Central structure of a 75 g toy quadcopter; it joins the arms, battery tray and flight board. 100,000 a year.

Datum: the aircraft's centre at boom-axis height. x runs to the tail, 45° from the booms.

- **Booms:** four 3 mm square tubes at 90°, inner ends 9 mm from centre. Two 0.7 mm leads leave each. Arms must be removable.
- **Load:** each rotor lifts up to 0.36 N, 108 mm out.
- **Tray:** four ears, top face at z -4.7, 2 mm holes at x ±11, y ±16.7.
- **Battery:** 25 mm wide, slides in from the tail. Hold it down at z -12.3.
- **Flight board:** underside at z 6, on four soft spools of 3.4 mm bore at x ±14, y ±9. Each spool and the board fill 3 mm under the screw's head.
- **Battery leads:** two, 1.5 mm thick, drop from the board at x 25, y ±2.3. A pull on them must not reach the solder.

Everything meets here, so I mould it in ABS, with a slide for each boom socket.

- **Clamps:** each socket is 14 mm deep. A 1 mm slit parts its jaws and lets the leads in sideways. A 1.7 mm screw through the tray's ear passes the lower jaw and bites in the upper one, so it also closes the clamp.
- **Keels:** two cross under the plate, 9.8 mm deep. At the centre 0.36 × 108 = 39 N mm on about 19 mm³ gives 2 MPa.
- **Battery:** a 14 mm ring reaches down to z -12.3. A rib toward the tail rises 2.8 mm to lead the battery under it.
- **Board posts:** a 5 mm shoulder carries the spool. A 3.4 mm spigot, 3 mm long, stops the screw, so the squeeze is set by the moulding.
- **Cleat:** 1.3 mm holes squeeze the 1.5 mm leads. Their throats open sideways, so a pull toward the tail bears on a closed bar.

The model, in build123d:

```python
"""Centre frame. Its origin is under the middle of its plate, 2.5 mm below the brief's datum.

Its sockets lie along x and y, so the tail is at 45 degrees from x. Names that end in _Z are heights above the floor.
"""

import math
from build123d import *

ARM = 108  # centre to rotor axis
BOOM_Z = 29.5
HEADING = 45  # from +x to the tail
DRAFT = 1
LEAD_IN = 0.3
BOOM = 3
BOOM_L = 70
BOOM_PLAY = 0.1  # from side to side in its socket; the clamp closes on its height
SLIT = 1  # along each socket: the boom's leads are laid in through it
FRAME_SCREW = (1.7, 10)  # holds the tray and draws a boom's clamp shut
BOARD_SCREW = (1.7, 6)
PILOT = {1.4: 1.1, 1.7: 1.3}
CLEARANCE = {1.4: 1.6, 1.7: 2}
MOUTH_X = -39
POD_SOCKET_L = 10
BOOM_STOP = (0.8, 2.2)  # only the second is used here, for the leads' hole; this frame's stop is WALL thick
WALL = 1
FRAME_PLATE = (34, 37.5)
FRAME_SOCKET_L, FRAME_SOCKET_WALL = 14, 1.3
FRAME_WINDOW_D, FRAME_WINDOW_AT = 7, 11.5
POST_D, POST_AT = 5, (14, 9)
POST_Z = 34.5  # the posts' shoulders
SPIGOT_D = 3.4  # stands through the board's washer, and the screw seats on it
TRAY_BOSS_Y = 16.7
JAW_W, JAW_Z = 4.6, 33.5  # width and top of a boom's clamp
KEEPER_D, KEEL_R = 14, 20
KEEPER_RAMP = (11.5, 17, 2.8)  # from, to and rise of the battery's lead-in
CLEAT_X, CLEAT_W, CLEAT_THROAT = 22, 9, 1.1
CLEAT_BAR, CLEAT_BITE = 3, 0.2  # its reach behind the leads' axes, and its squeeze on their sleeves
CELL = (45, 25, 8.5)  # the pouch is 43 long, and its protection board adds 2
CELL_SWELL = 0.6
TRAY_Z = 6.5
CRADLE_L = 27
HANGER_W = 5
TRAY_TOP_Z = 24.8
TRAY_FLOOR = 1.6
BOARD_T = 1
WASHER_T = 1.2
WASHER_SQUEEZE = 0.2  # of each flange, with the screw tight on the spigot
PIGTAIL_AT = (25, 2.3)
POWER_WIRE_D = 1.5
SOCKET = BOOM + BOOM_PLAY
BOOM_END_X = MOUTH_X + POD_SOCKET_L
BOOM_ROOT = ARM + BOOM_END_X - BOOM_L
FRAME_Z = BOOM_Z - BOOM / 2 - WALL
FRAME_MOUTH = BOOM_ROOT + FRAME_SOCKET_L
CELL_Z = TRAY_Z + TRAY_FLOOR
BAY_Z = CELL_Z + CELL[2] + CELL_SWELL
TRAY_BOSS_AT = ((CRADLE_L - HANGER_W) / 2, TRAY_BOSS_Y)
BOARD_Z = POST_Z + WASHER_T - WASHER_SQUEEZE
SPIGOT_Z = BOARD_Z + BOARD_T + WASHER_T - WASHER_SQUEEZE
HULL = Rot(0, 0, HEADING)
BASE = (Align.CENTER, Align.CENTER, Align.MIN)
HANGING = (Align.CENTER, Align.CENTER, Align.MAX)


def slope(degrees):
    return math.tan(math.radians(degrees))


def corners(at):
    return [(sx * at[0], sy * at[1]) for sx in (1, -1) for sy in (1, -1)]


def boom_socket(high, depth):
    """The room for a boom's end, along z from the mouth, with a lead-in; its height is along x."""
    with BuildPart() as room:
        Box(high, SOCKET, depth, align=BASE)
        with BuildSketch():
            Rectangle(high + 2 * LEAD_IN, SOCKET + 2 * LEAD_IN)
        extrude(amount=3 * LEAD_IN, taper=20)
    return room.part


def clamp_screws():
    """For each of the frame's sockets: its bearing, and its screw's place along the boom and beside it."""
    along, beside = (TRAY_BOSS_AT[1] + TRAY_BOSS_AT[0]) / math.sqrt(2), (TRAY_BOSS_AT[1] - TRAY_BOSS_AT[0]) / math.sqrt(2)
    return [(bearing, along, beside * math.prod(arm_side(bearing))) for bearing in (0, 90, 180, 270)]


def jaws():
    """The outline of the four clamps' jaws: each reaches across its boom to its screw."""
    with BuildSketch() as outline:
        for bearing, along, beside in clamp_screws():
            with Locations(Rot(0, 0, bearing)), Locations((along, beside / 2)):
                SlotCenterToCenter(abs(beside), JAW_W, rotation=90)
    return outline.sketch


def frame_socket(bearing, along, beside):
    """A boom's socket, the hole for the leads in its stop, and the slit that runs along one side and parts the jaws."""
    side = (Align.MAX, Align.MIN if beside > 0 else Align.MAX, Align.MIN)
    with BuildPart() as room:
        mouth = Plane((FRAME_MOUTH, 0, BOOM_Z - FRAME_Z), x_dir=(0, 0, 1), z_dir=(-1, 0, 0))
        add(boom_socket(BOOM, FRAME_SOCKET_L).moved(mouth.location))
        with Locations(mouth):
            Cylinder(BOOM_STOP[1] / 2, FRAME_SOCKET_L + WALL, align=BASE)
        with Locations((FRAME_MOUTH, 0, WALL)):
            Box(FRAME_SOCKET_L + WALL, SOCKET / 2 + FRAME_SOCKET_WALL, SLIT, align=side)
            Box(FRAME_MOUTH - along + JAW_W / 2 + 0.2, abs(beside) + JAW_W / 2 + 0.2, SLIT, align=side)
    return room.part.rotate(Axis.Z, bearing)


def arm_side(bearing):
    """Whether an arm is at the tail (1) or the nose (-1), and on which side of the hull."""
    turn = math.radians(bearing - HEADING)
    return round(math.copysign(1, math.cos(turn))), round(math.copysign(1, math.sin(turn)))


deep, shoulder, high, middle = FRAME_Z - BAY_Z, POST_Z - FRAME_Z, SPIGOT_Z - FRAME_Z, KEEPER_D / 2
lean = deep * slope(DRAFT * 0.6)
with BuildPart() as frame:
    with BuildSketch():
        Rectangle(*FRAME_PLATE, rotation=HEADING)
        Rectangle(2 * FRAME_MOUTH, 2 * FRAME_MOUTH, mode=Mode.INTERSECT)
        with PolarLocations(FRAME_WINDOW_AT, 3, HEADING + 90, 270):
            Circle(FRAME_WINDOW_D / 2, mode=Mode.SUBTRACT)
        with Locations(HULL):  # a cleat that grips the pigtail's leads; they are pressed in from its sides, across the plug's pull
            Rectangle(CLEAT_X + CLEAT_BAR, CLEAT_W, align=(Align.MIN, Align.CENTER))
            with Locations((CLEAT_X, 0)):
                with PolarLocations(PIGTAIL_AT[1], 2, 90):
                    Circle((POWER_WIRE_D - CLEAT_BITE) / 2, mode=Mode.SUBTRACT)
                    Rectangle(CLEAT_W / 2, CLEAT_THROAT, align=(Align.MIN, Align.CENTER), mode=Mode.SUBTRACT)
                with PolarLocations(CLEAT_W / 2, 2, 90):
                    RegularPolygon(CLEAT_THROAT / 2 + LEAD_IN, 4, mode=Mode.SUBTRACT)
    extrude(amount=WALL)
    with BuildSketch():  # boom sockets
        with PolarLocations(FRAME_MOUTH, 4):
            Rectangle(FRAME_SOCKET_L + WALL, SOCKET + 2 * FRAME_SOCKET_WALL, align=(Align.MAX, Align.CENTER))
    extrude(amount=WALL + BOOM + FRAME_SOCKET_WALL, taper=DRAFT)
    extrude(jaws(), JAW_Z - FRAME_Z, dir=(0, 0, 1), taper=DRAFT)
    extrude(jaws(), FRAME_Z - TRAY_TOP_Z, dir=(0, 0, -1), taper=DRAFT)
    with Locations(HULL), Locations(*corners(POST_AT)):  # board posts, each with a shoulder and a spigot
        Cone(POST_D / 2 + shoulder * slope(DRAFT), POST_D / 2, shoulder, align=BASE)
        with Locations((0, 0, shoulder)):
            Cone(SPIGOT_D / 2, SPIGOT_D / 2 - (high - shoulder) * slope(DRAFT), high - shoulder, align=BASE)
    chamfer(frame.edges().group_by(Axis.Z)[-1], LEAD_IN / 2)
    with BuildSketch(Plane.XZ):  # a ring that keeps the battery down
        Polygon((middle + WALL / 2 + lean, 0), (middle - WALL / 2 - lean, 0), (middle - WALL / 2, -deep), (middle + WALL / 2, -deep), align=None)
    revolve(axis=Axis.Z)
    with BuildPart():  # two keels, which carry the booms' bending across the middle
        with BuildSketch():
            with PolarLocations(0, 2, angular_range=180):
                Rectangle(2 * KEEL_R + 2, WALL + 2 * lean)
        extrude(amount=deep, dir=(0, 0, -1), taper=DRAFT * 0.6)
        Cone(middle, KEEL_R, deep, align=HANGING, mode=Mode.INTERSECT)
    with BuildPart():  # a rib toward the tail, which ramps the battery in under the ring and carries the cleat
        start, end, rise = KEEPER_RAMP
        with BuildSketch():
            with Locations(HULL), Locations((middle - WALL / 4, 0)):
                Rectangle(CLEAT_X, WALL + 2 * lean, align=(Align.MIN, Align.CENTER))
        extrude(amount=deep, dir=(0, 0, -1), taper=DRAFT * 0.6)
        with BuildSketch(Plane(HULL * Plane.XZ.location)):
            Polygon((0, 0), (0, -deep), (start, -deep), (end, rise - deep), (CLEAT_X, 0), align=None)
        extrude(amount=2 * WALL, both=True, mode=Mode.INTERSECT)
    add([frame_socket(*screw) for screw in clamp_screws()], mode=Mode.SUBTRACT)
    pilot = PILOT[BOARD_SCREW[0]] / 2
    with Locations(HULL), Locations(*corners(POST_AT)):
        Cone(pilot - high * slope(DRAFT * 0.4), pilot + high * slope(DRAFT * 0.2), high, align=BASE, mode=Mode.SUBTRACT)
    with Locations(HULL), Locations(*corners(TRAY_BOSS_AT)):  # the screw passes the lower jaw and bites in the upper one
        Hole(PILOT[FRAME_SCREW[0]] / 2)
        with Locations((0, 0, WALL)):
            Cylinder(CLEARANCE[FRAME_SCREW[0]] / 2, deep, align=HANGING, mode=Mode.SUBTRACT)

result = frame.part
```
